Each of a small robot's two drive wheels hangs on a gearmotor, and this part joins that motor to the chassis. Take the gearbox's face and middle axis as datum. The gearbox is 37 mm across, with six M3 threads on a 31 mm circle, one of them straight above the middle, and a 12 mm boss that lies 7 mm behind the middle on both sides of the robot. A 52 mm bearing housing, centred on the boss, is drawn against the part's outer side by the motor's screws. The chassis plate's underside is 27 mm below the axis; the plate has a notch 34 mm wide that starts 3 mm inboard of the face, and M4 threads 14 and 38 mm inboard, 8.5 mm to either side. The wheel presses up with 47 N, 20 mm outboard of the face, and drives with up to 3 N m. We need 400 a year.

An angle of 3 mm S235, laser-cut with a single bend, is enough here. Its foot lies under the chassis plate, so the wheel's load presses it against the plate, and the screws mainly keep it from tipping. The upright passes through the notch with 1 mm to spare on each side.

At the outer pair of screws the lever to the wheel is 34 mm, and the two holes leave 23 mm of the 32 mm width. The wheel's load gives 47 x 34/(23 x 3²/6) = 46 MPa.

The boss is off-centre, which would normally call for a left and a right part. I cut a slot that takes the boss on either side of the middle, so one part, turned half round, serves both wheels. The slot has 0.3 mm of play and locates nothing; the housing centres itself on the boss. The top is rounded to a 20 mm radius, just outside the gearbox.

CAD program (FreeCAD, mm):

```python
"""Motor bracket. Left bracket; turned half round it is the right one.
X points forward from the gearbox's middle, Y outward from the robot's middle, Z up from the floor:
the gearbox's face lies at Y = 92, its axis at X = 0, Z = 80."""

import math
import FreeCAD as App
import Part
from FreeCAD import Vector

RIM_Z = 57
PLATE_T = 4
PLATE_Z = RIM_Z - PLATE_T
WHEEL_R = 80
MOTOR_FACE_Y = 92
MOTOR_OFFSET = 7
MOTOR_PCD = 31
MOTOR_BOSS = (12, 6)
BRACKET_T, BRACKET_W, BRACKET_R, BRACKET_TOE = 3, 32, 20, 47
BRACKET_SCREWS = [(s * 8.5, y) for s in (1, -1) for y in (54, 78)]
CLEAR = {2.5: 2.9, 3: 3.4, 3.5: 4, 4: 4.5, 5: 5.5, 8: 8.5}


def sin(a):
    return math.sin(math.radians(a))


def cos(a):
    return math.cos(math.radians(a))


MOTOR_SCREWS = [(MOTOR_PCD / 2 * cos(a), MOTOR_PCD / 2 * sin(a)) for a in range(30, 360, 60)]


def folded(toe, foot, web, top, thickness, radius, width):
    """A bent strip, from the outer faces of its foot and web and its inside radius."""
    x = -width / 2
    outer = radius + thickness
    cy, cz = web - outer, foot + outer

    def bend(r, a):
        return Vector(x, cy + r * cos(a), cz + r * sin(a))

    a, b = Vector(x, toe, foot), Vector(x, web, top)
    c, d = Vector(x, web - thickness, top), Vector(x, toe, foot + thickness)
    section = Part.Wire([
        Part.LineSegment(a, bend(outer, -90)).toShape(),
        Part.Arc(bend(outer, -90), bend(outer, -45), bend(outer, 0)).toShape(),
        Part.LineSegment(bend(outer, 0), b).toShape(),
        Part.LineSegment(b, c).toShape(),
        Part.LineSegment(c, bend(radius, 0)).toShape(),
        Part.Arc(bend(radius, 0), bend(radius, -45), bend(radius, -90)).toShape(),
        Part.LineSegment(bend(radius, -90), d).toShape(),
        Part.LineSegment(d, a).toShape(),
    ])
    return Part.Face(section).extrude(Vector(width, 0, 0))


def slot(length, width, y, z, depth):
    """A slot along X, from centre to centre, that goes from y toward -Y."""
    h, r = length / 2, width / 2
    a, b = Vector(-h, y, z - r), Vector(h, y, z - r)
    c, d = Vector(h, y, z + r), Vector(-h, y, z + r)
    outline = Part.Wire([
        Part.LineSegment(a, b).toShape(),
        Part.Arc(b, Vector(h + r, y, z), c).toShape(),
        Part.LineSegment(c, d).toShape(),
        Part.Arc(d, Vector(-h - r, y, z), a).toShape(),
    ])
    return Part.Face(outline).extrude(Vector(0, -depth, 0))


foot, web = PLATE_Z - BRACKET_T, MOTOR_FACE_Y + BRACKET_T
strip = folded(BRACKET_TOE, foot, web, WHEEL_R, BRACKET_T, BRACKET_T, BRACKET_W)
disc = Part.makeCylinder(BRACKET_R, BRACKET_T, Vector(0, web, WHEEL_R), Vector(0, -1, 0))
p = strip.fuse(disc).removeSplitter()

cuts = [slot(2 * MOTOR_OFFSET, MOTOR_BOSS[0] + 0.3, web, WHEEL_R, BRACKET_T)]
for x, z in MOTOR_SCREWS:
    cuts.append(Part.makeCylinder(CLEAR[3] / 2, BRACKET_T, Vector(x, web, WHEEL_R + z), Vector(0, -1, 0)))
for x, y in BRACKET_SCREWS:
    cuts.append(Part.makeCylinder(CLEAR[4] / 2, BRACKET_T, Vector(x, y, foot)))

result = p.cut(cuts).removeSplitter()
Part.show(result)
```
